The tilt motor of a rotary table drives a worm through two spur gears. Design the part that holds this motor and closes the oily gear rooms.

Datum: motor axis at the housing's face, u up, v toward the head. The face spans v −72 to 50. The rooms are 43 mm wide at the datum and 82 mm wide 56.25 mm below it, where the gear's teeth lie 11 to 23 mm deep. The housing has M6 threads at u −94, −20 and 55, v −58 and 40, two 6 mm pins, a round one at (−92, −40) and a diamond one at (55, 20), and a 9 mm air fitting at (18.75, −60).

The motor (3 kg, 2.4 N m) has a 70 mm spigot and four M6 screws on a 90 mm circle; its pinion's teeth lie 23 to 35 mm from its face. Four M6 screws at u −56 and 75, v −58 and 38 fix a sheet case outside, and an M5 screw at (−56, −10) takes the earth wire. Oil must drain here. Coolant reaches the lower edge. 300 a year.

Good meshing needs the motor exactly 56.25 mm from the gear's axis. The plate is milled from C45, with the motor seat and both 6 mm pin holes cut in one set-up, and blackened.

Its thickness of 14 mm is a compromise. It keeps 10 of the 12 mm of tooth width in mesh, yet the M6 threads for motor and case can end blind: 9.5 mm of thread and 2 mm of run-out leave 2.5 mm of steel in front of the oil, and still 1 mm at the tip of a 118° drill.

At 194 × 122 mm it covers both gear rooms and reaches almost 7 mm below the lower one. Liquid gasket between plate and housing keeps the oil in and the coolant out. A 70 mm bore centres the motor and lets the pinion through, and a 74 mm recess round it takes an O-ring. Counterbores 7.5 mm deep sink the plate's own screws, so the case lies flat.

The G1/4 drain's lower edge is level with the lower room's floor. A 14 mm hole clears the air fitting.

The part in build123d (millimetres):

```python
"""Motor plate. x is u, y is v, and z points outward from 2 mm outside the housing's face: the plate's back is at z = -2, the motor's seat at z = 12."""

import math
from collections import namedtuple
from build123d import *

Holes = namedtuple("Holes", "plane points d depth kind sink", defaults=("drill", (0, 0)))
PITCH = {3: 0.5, 4: 0.7, 5: 0.8, 6: 1, 8: 1.25, 10: 1.5, 13.16: 1.337, 18: 1.5}
TAP_DRILL = {3: 2.5, 4: 3.3, 5: 4.2, 6: 5, 8: 6.8, 10: 8.5, 13.16: 11.8, 18: 16.5}
G14 = 13.16  # pipe thread G1/4, ISO 228
PLAY = 0.03
TIGHT = 0.03
UP, DOWN = (Align.CENTER, Align.CENTER, Align.MIN), (Align.CENTER, Align.CENTER, Align.MAX)


def polar(r, angles):
    return [(r * math.cos(math.radians(a)), r * math.sin(math.radians(a))) for a in angles]


def top(z):
    return Plane.XY.offset(z)


RIM = 70
WORM_CENTRES = 75
SPUR_MODULE = 1.5
PINION_TEETH = 25
GEAR_TEETH = 50
TILT_MOTOR_Y = SPUR_MODULE * (PINION_TEETH + GEAR_TEETH) / 2 - WORM_CENTRES
MOTOR_SEAT = 12
JOURNAL = 39
TRUNNION = [(80 - PLAY, -3, 0), (164, 0, MOTOR_SEAT), (125, MOTOR_SEAT, JOURNAL), (120 + TIGHT, JOURNAL, RIM)], [(70, -3, 10.8), (74, 10.8, MOTOR_SEAT), (108, MOTOR_SEAT, RIM)]  # another part's steps; only the first two of its bore, the motor's seat, are cut here
CORNERS = range(45, 360, 90)
MOTOR_TAPS = Holes(top(MOTOR_SEAT), polar(45, CORNERS), 6, 12, "tap")  # servo 80: circle 90, spigot 70
AIR_Z = 60
MOTOR_PLATE, PLATE_THICK = ((-104, -72), (90, 50)), 14
PLATE_BACK = MOTOR_SEAT - PLATE_THICK
MOTOR_PLATE_HOLES = Holes(top(MOTOR_SEAT), [(u, v) for u in (-94, -20, 55) for v in (-58, 40)], 6.6, PLATE_THICK, sink=(11, 7.5))
MOTOR_PLATE_PINS = Holes(top(MOTOR_SEAT), [(-92, -40), (55, 20)], 6, PLATE_THICK, "ream")
MOTOR_PLATE_TAPS = Holes(top(MOTOR_SEAT), [(u, v) for u in (-56, 75) for v in (-58, 38)], 6, 9.5, "tap")  # blind, as oil stands behind the plate
PLATE_MOTOR_TAPS = MOTOR_PLATE_TAPS._replace(points=MOTOR_TAPS.points)
MOTOR_PLATE_AIR = Holes(top(MOTOR_SEAT), [(-TILT_MOTOR_Y, -AIR_Z)], 14, PLATE_THICK)
DRAIN_TAP = Holes(top(MOTOR_SEAT), [(-90.5, 0)], G14, PLATE_THICK, "tap")
PLATE_EARTH = MOTOR_PLATE_TAPS._replace(points=[(-56, -10)], d=5)


def spots(holes, at=Location(), lift=0):
    """Where a screw's head bears in each hole of a pattern."""
    return [at * holes.plane.location * Pos(u, v, lift - holes.sink[1]) for u, v in holes.points]


def rounds(steps, plane=Plane.XY, mode=Mode.ADD):
    for d, a, b in steps:
        with Locations(plane.offset(a)):
            Cylinder(d / 2, b - a, align=UP, mode=mode)


def bore(steps, plane=Plane.XY):
    rounds(steps, plane, Mode.SUBTRACT)


def drill(*patterns):
    for h in patterns:
        with Locations(*spots(h, lift=h.sink[1])):
            Cylinder(h.d / 2, h.depth, align=DOWN, mode=Mode.SUBTRACT)
            if h.kind == "tap":
                Cylinder(TAP_DRILL[h.d] / 2, h.depth + 2 * PITCH[h.d], align=DOWN, mode=Mode.SUBTRACT)
            if h.sink[0]:
                Cylinder(h.sink[0] / 2, h.sink[1], align=DOWN, mode=Mode.SUBTRACT)


(u0, v0), (u1, v1) = MOTOR_PLATE
with BuildPart() as plate:
    with Locations((u0, v0, PLATE_BACK)):
        Box(u1 - u0, v1 - v0, PLATE_THICK, align=Align.MIN)
    bore(TRUNNION[1][:2])  # servo 80 seat
    drill(MOTOR_PLATE_HOLES, MOTOR_PLATE_PINS, MOTOR_PLATE_TAPS, MOTOR_PLATE_AIR, PLATE_MOTOR_TAPS, PLATE_EARTH, DRAIN_TAP)

result = plate.part
```
